Outer half of a toy robot's right thigh. Datum: the hip axis at the leg's middle plane, where the inner half closes; mm.
- Inner half: two 2 mm screws from outside, at 2 ahead and 15.5 below, and 5.5 ahead and 24.3 below. Their Ø3.9 posts stand 0.8 proud of the plane. Two Ø1.6 pins stand 2 proud, at 10.6 ahead and 12 below, and 15.4 ahead and 36 below.
- Hip: a spindle's nose, Ø4.6, starts at a shoulder 0.1 inside the plane and ends 1.8 outside it. A screw with a Ø6 flange sits on its end, and is driven from outside. The thigh swings on it and must not come off.
- Knee: axis 50 below, pin Ø7.2; the shin's cheeks stand 8.25 either side of the plane.
- A link 4 thick is centred on the plane. With the thigh upright, its eyes lie 11 behind the hip and the knee; halfway it bows forward, to between 4 and 10.5 behind the hip–knee line. Its upper pin, Ø5, ends 2.55 outside the plane.
- Two Ø1 motor wires run down inside the thigh to the shin, ahead of the screws and the knee pin.
- An ABS trim plate hides the screws. Its two Ø2.6 pegs, 2.5 behind and 9.2 below, and 5 behind and 25 below, end 8.5 outside the plane. It must stand a 90 N pull.
- A 25 N push acts 130 below the hip, from any side.
- 200,000 yearly.

All screws and pegs come from outside and the joints lie across the leg, so an ABS half shell drawn straight outward takes everything. Its wall is 1.8 mm, and 1.6 mm in the hollow tongue at the knee.

At the hip a 9.2 mm column stands on the middle plane. Its floor is 1.6 mm thick with a 4.8 mm hole. The spindle's nose passes 0.2 mm beyond that floor, so the flange traps the thigh but never clamps it. A 6.3 mm well lets the flange and the driver in.

Towards the knee the shell narrows to a tongue, 8 mm thick in this half, which leaves 0.25 mm to the shin's cheek. Its hub has a 7.4 mm bore for the pin. Behind the hip the shell is cut open to 2.9 mm from the plane, so the link has 0.9 mm at its side and the end of its upper pin 0.35 mm. The thigh can slide 0.1 mm inward to the spindle's shoulder, which still leaves the pin 0.25 mm. A cut to 2.6 mm would clear the link, but it would leave the pin only 0.05 mm, less than that slide, and the pin's end would rub on the shell when the thigh swings forward.

The trim's pegs enter drafted sockets in 5.2 mm columns. Trim and shell are both ABS, so a solvent weld over pegs and face can carry the pull.

The part in CadQuery (millimetres):

```python
"""Right thigh outer."""

import math
import cadquery as cq

WALL = 1.8  # the shells' inside corners are left sharp
DRAFT = 1
BOSS_DRAFT = 0.8
PLAY = 0.2  # running play of moulded bearings
SPIGOT = 0.8  # how far a screw boss enters the other shell
BIG = dict(d=2.6, long=8, pilot=2.0, boss=5.2, well=5.5, tube=7.9, floor=1.6)  # bosses for 2.6 x 8 tapping screws
SMALL = dict(d=2.0, long=6, pilot=1.52, boss=4.0, well=4.4, tube=6.6, floor=1.3)  # bosses for 2 x 6 tapping screws
SEAM_PIN, SEAM_BOSS = (1.6, 2), 3.6  # pins along the seams keep the shells flush
THIGH = 50
PEG_D = 2.6
STUB_NOSE = 4.6
SCREW_FLANGE = (6, 0.6)
LINK_T = 4
THIGH_ROWS = [(-56, -19, 9, 14.3, (4.6, 3.6)), (-42, -18.4, 10.3, 14.3, (4.2, 3.4)), (-28, -16, 13, 14.1, (3.2, 3.2)), (-12, -12.8, 15.5, 13.5, (2.7, 2.7)), (9.4, -10.2, 16, 13, (2.5, 2.5))]
THIGH_DOME, THIGH_HEM = 12, 5
TRIM_PEG_X, TRIM_PEGS = 8.5, [(2.5, -9.2), (5, -25)]  # solvent welded, like the whole face
THIGH_SCREWS, THIGH_PINS = [(-2, -15.5), (-5.5, -24.3)], [(-10.6, -12), (-15.4, -36)]  # the screws lie under the trim
HOLLOW = [(0, -40), (4.6, -40), (2.8, -27), (0, -27)]  # half of the notch behind the knee, where the link shows: x, z
KNEE_D = 18.6
KNEE_PIN = 7.2
KNEE_W, KNEE_COVER, KNEE_HUB = 16, 16, 5.6  # the thigh's tongue: width, radius in front and behind
Z = cq.Vector(0, 0, 1)
FAR = 45


def tan(degrees):
    return math.tan(math.radians(degrees))


def polar(r, degrees, at=(0, 0)):
    return at[0] + r * math.cos(math.radians(degrees)), at[1] + r * math.sin(math.radians(degrees))


def outline(height, points, grow=0.0):
    """A closed wire across the limb through corners (y, z) or (y, z, radius), grown outward."""
    corners = [cq.Vector(*p[:2]) for p in points]
    ring = list(zip(corners[-1:] + corners[:-1], corners, corners[1:] + corners[:1]))
    turn = math.copysign(1, sum(b.x * c.y - c.x * b.y for _, b, c in ring))
    bends = []
    for (a, b, c), point in zip(ring, points):
        come, go = (b - a).normalized(), (c - b).normalized()
        tip = b + (come + go).cross(Z) * (turn * grow / (1 + come.dot(go)))
        r = max(point[2] + math.copysign(1, come.cross(go).z * turn) * grow, 0.15) if len(point) > 2 else 0
        half_turn = math.acos(come.dot(go)) / 2
        bends.append((
            tip - come * (r * math.tan(half_turn)),
            tip + (go - come).normalized() * (r / math.cos(half_turn) - r),
            tip + go * (r * math.tan(half_turn)),
        ))
    wire = cq.Workplane("YZ", origin=(height, 0, 0)).moveTo(bends[0][0].x, bends[0][0].y)
    for bend, following in zip(bends, bends[1:] + bends[:1]):
        if (bend[0] - bend[2]).Length > 1e-6:
            wire = wire.threePointArc(bend[1], bend[2])
        wire = wire.lineTo(following[0].x, following[0].y)
    return wire.close().val()


def slab(points, start, end, draft=DRAFT, grow=0.0):
    """An outline extruded from start to end; it narrows by the draft, or widens if that is negative."""
    last = grow - abs(end - start) * tan(draft)
    return cq.Workplane(obj=cq.Solid.makeLoft([outline(start, points, grow), outline(end, points, last)], True))


def turned(at, profile):
    """A profile of (radius, height) revolved about an axis along x through a point (y, z)."""
    return (
        cq.Workplane("XY", origin=(0, *at))
        .polyline([(h, r) for r, h in profile])
        .close()
        .revolve(360, (0, 0, 0), (1, 0, 0))
        .rotate((0, *at), (1, *at), 37)
    )


def peg(at, d, start, end, draft=0.0):
    """A round from start to end, d across at its start; it narrows by the draft, or widens if that is negative."""
    return turned(at, [(0, start), (d / 2, start), (d / 2 - abs(end - start) * tan(draft), end), (0, end)])


def section(row, lean, base):
    """Half an outline across a shell: from lo to hi along the parting, high out of it; fullness 2 is an ellipse, 4 nearly square."""
    at, lo, hi, high, n_lo, n_hi = row
    middle, width, lean = (lo + hi) / 2, (hi - lo) / 2, min(lean * high, 0.3 * (hi - lo))
    fine = []
    for k in range(201):
        c, s, n = math.cos(k * math.pi / 200), math.sin(k * math.pi / 200) * (k < 200), n_hi if k < 100 else n_lo
        fine.append((middle + (width - lean * s ** (2 / n)) * math.copysign(abs(c) ** (2 / n), c), base + (high - base) * s ** (2 / n)))
    run = [0]
    for a, b in zip(fine, fine[1:]):
        run.append(run[-1] + math.dist(a, b))
    flat = [fine[0]]
    for k in range(1, 16):
        s = run[-1] * k / 16
        i = next(j for j in range(200) if run[j + 1] > s)
        flat.append(tuple(p + (q - p) * (s - run[i]) / (run[i + 1] - run[i]) for p, q in zip(fine[i], fine[i + 1])))
    flat.append(fine[-1])
    points = [cq.Vector(-v, u, at) for u, v in flat]
    ways = [cq.Vector(-way * high, -lean, 0).normalized() * (run[-1] / 16) for way in (1, -1)]
    curve = cq.Edge.makeSpline(points, tangents=ways, parameters=list(range(17)), scale=False)
    return cq.Wire.assembleEdges([curve, cq.Edge.makeLine(points[-1], points[0])])


def rounded(row, depth, dome):
    """Rows that close a shell's end over depth, as a dome or as a barrel."""
    at, lo, hi, high, *fullness = row
    middle = (lo + hi) / 2
    shares = (1, 0.99, 0.97, 0.93, 0.87, 0.8, 0.7, 0.6, 0.5, 0.4, 0.3, 0.2, 0.12)
    return [(at - depth * (1 - math.sqrt(1 - f * f)), middle + (lo - middle) * f**dome, middle + (hi - middle) * f**dome, high * f, *fullness) for f in shares]


def even(rows, count):
    """Rows at even steps, on curves that pass through the given ones without overshooting."""
    steps = [math.hypot(b[0] - a[0], max(abs(v - u) for u, v in zip(a[1:4], b[1:4]))) for a, b in zip(rows, rows[1:])]
    rates = [[(v - u) / h for u, v in zip(a, b)] for a, b, h in zip(rows, rows[1:], steps)]
    slopes = [rates[0], *([2 * p * q / (p + q) if p * q > 0 else 0 for p, q in zip(a, b)] for a, b in zip(rates, rates[1:])), rates[-1]]
    out = []
    for i in range(count):
        s, k = i * sum(steps) / (count - 1), 0
        while k < len(steps) - 1 and s > steps[k]:
            s, k = s - steps[k], k + 1
        t, h = s / steps[k], steps[k]
        out.append([(1 + 2 * t) * (1 - t) ** 2 * a + t * (1 - t) ** 2 * h * p + t * t * (3 - 2 * t) * b + t * t * (t - 1) * h * q for a, b, p, q in zip(rows[k], rows[k + 1], slopes[k], slopes[k + 1])])
    return out


def near(rows, k):
    return rows[max(k - 1, 0)], rows[min(k + 1, len(rows) - 1)]


def steep(a, b, i):
    return math.hypot(1, (b[i] - a[i]) / (b[0] - a[0]))


def half(rows, grow, past, end, count):
    """One half of a sculpted body through rows (place, lo, hi, high, fullness) along z.
    grow offsets its surface; a room reaches past the parting; end = (depth, dome) rounds the last row off."""
    rows = [(*r[:4], *r[4]) for r in rows]
    rows = [(r[0], *(r[i] + way * grow * steep(*near(rows, k), i) for i, way in ((1, -1), (2, 1), (3, 1))), *r[4:]) for k, r in enumerate(rows)]
    rows = rows[:-1] + rounded((rows[-1][0] + grow, *rows[-1][1:]), end[0] + grow, end[1])
    rows = even(rows, count)
    sections = [section(r, tan(1.5) * min(steep(*near(rows, k), 2), 4), -past) for k, r in enumerate(rows)]
    return cq.Workplane(obj=cq.Solid.makeLoft(sections))


def sector(r, start, end, at=(0, 0)):
    """Corners that carry an arc of radius r from one angle to another."""
    step = (end - start) / 2
    return [polar(r, start, at), *[(*polar(r / math.cos(math.radians(step / 2)), start + step * k, at), r - 1.5) for k in (0.5, 1.5)], polar(r, end, at)]


KNEE = (0, -THIGH)
LINK_ROOM = LINK_T / 2 + 0.9  # clears the end of the link's upper pin, even when the thigh slides inward


def thigh_body(grow=0.0, past=0.0):
    hem = [(-30, THIGH_HEM - THIGH), (3, THIGH_HEM - THIGH), (20, 27 - THIGH), (20, -70), (-30, -70)]
    return (
        half(THIGH_ROWS, grow, past, end=(THIGH_DOME, 1), count=24)
        .cut(slab(hem, 2, -30, -DRAFT, -grow - 2 * tan(DRAFT)))
        .cut(peg(KNEE, KNEE_D + 0.5 - 2 * grow, 2, -20, -DRAFT))
    )


def thigh_shell(*standing):
    """The cored shell; the standing bosses are left in its room."""
    tongue = [(6.3, 10.6 - THIGH), (-12.5, 10.6 - THIGH), *sector(KNEE_COVER, 155, 228, KNEE), polar(4, 228, KNEE), (2.6, 4 - THIGH)]
    inside = [(16, 16 - THIGH), (-11, 14 - THIGH), *sector(KNEE_COVER - 1.6, 153, 236, KNEE), (16, -12 - THIGH)]  # open behind, for the link, and below, for the wires
    shell = thigh_body().union(slab(tongue, 0, -KNEE_W / 2))

    # Rooms run 1 past the parting.
    room = thigh_body(-WALL, 1.0).union(slab(inside, 1, 1.6 - KNEE_W / 2))
    for boss in standing:
        room = room.cut(boss)
    shell = shell.cut(room)

    for at in THIGH_PINS:
        shell = shell.cut(peg(at, SEAM_PIN[0] + 0.1, 1, -SEAM_PIN[1] - 0.4))
    notch = cq.Workplane("XZ", origin=(0, 8, 0)).polyline([(-(x or -1), z) for x, z in HOLLOW]).close().extrude(-8)
    hub = turned(KNEE, [(0, 0), (KNEE_HUB, 0), (KNEE_HUB + 0.12, 1.4 - KNEE_W / 2), (KNEE_HUB + 0.05, -KNEE_W / 2), (0, -KNEE_W / 2)])
    return shell.cut(notch).union(hub).cut(peg(KNEE, KNEE_PIN + PLAY, 1, -10, -BOSS_DRAFT))


def screw_well(at, size):
    """Sinks a screw's head from outside, over a floor and a socket for the post."""
    r, hole, seat = size["boss"] / 2 + 0.03, size["d"] / 2 + 0.15, SPIGOT + size["floor"]
    profile = [(0, -0.5), (r, -0.5), (r, SPIGOT), (hole, SPIGOT), (hole, seat), (size["well"] / 2, seat), (size["well"] / 2 + 30 * tan(BOSS_DRAFT), seat + 30), (0, seat + 30)]
    return turned(at, [(r, -h) for r, h in profile])


LINK_WINDOW = [(5.7, -8.4, 3), (20, -8.4), (20, 12), (4.6, 12), (4.9, 4), (6.3, 0), (5.7, -3)]


def make_right_thigh_outer():
    floor, well = -BIG["floor"], SCREW_FLANGE[0] / 2 + 0.15
    thigh = thigh_shell(
        *[peg(at, SEAM_BOSS, 0, -FAR, -BOSS_DRAFT) for at in THIGH_PINS],
        peg((0, 0), 9.2, 0, -FAR, -BOSS_DRAFT),
        *[peg(at, SMALL["tube"], 0, -FAR, -BOSS_DRAFT) for at in THIGH_SCREWS],
        *[peg(at, PEG_D + 2.6, 0.5 - TRIM_PEG_X, -FAR, -DRAFT) for at in TRIM_PEGS],
    )
    for at in THIGH_SCREWS:
        thigh = thigh.cut(screw_well(at, SMALL))
    thigh = thigh.cut(turned((0, 0), [(0, 1), ((STUB_NOSE + PLAY) / 2, 1), ((STUB_NOSE + PLAY) / 2, floor), (well, floor), (well + 0.2, -18), (0, -18)]))  # for the hip screw
    for at in TRIM_PEGS:
        thigh = thigh.cut(peg(at, PEG_D - 4 * tan(BOSS_DRAFT), 2 - TRIM_PEG_X, -18, -BOSS_DRAFT))
    return thigh.cut(slab(LINK_WINDOW, 1, -LINK_ROOM, 5))


result = make_right_thigh_outer()
```
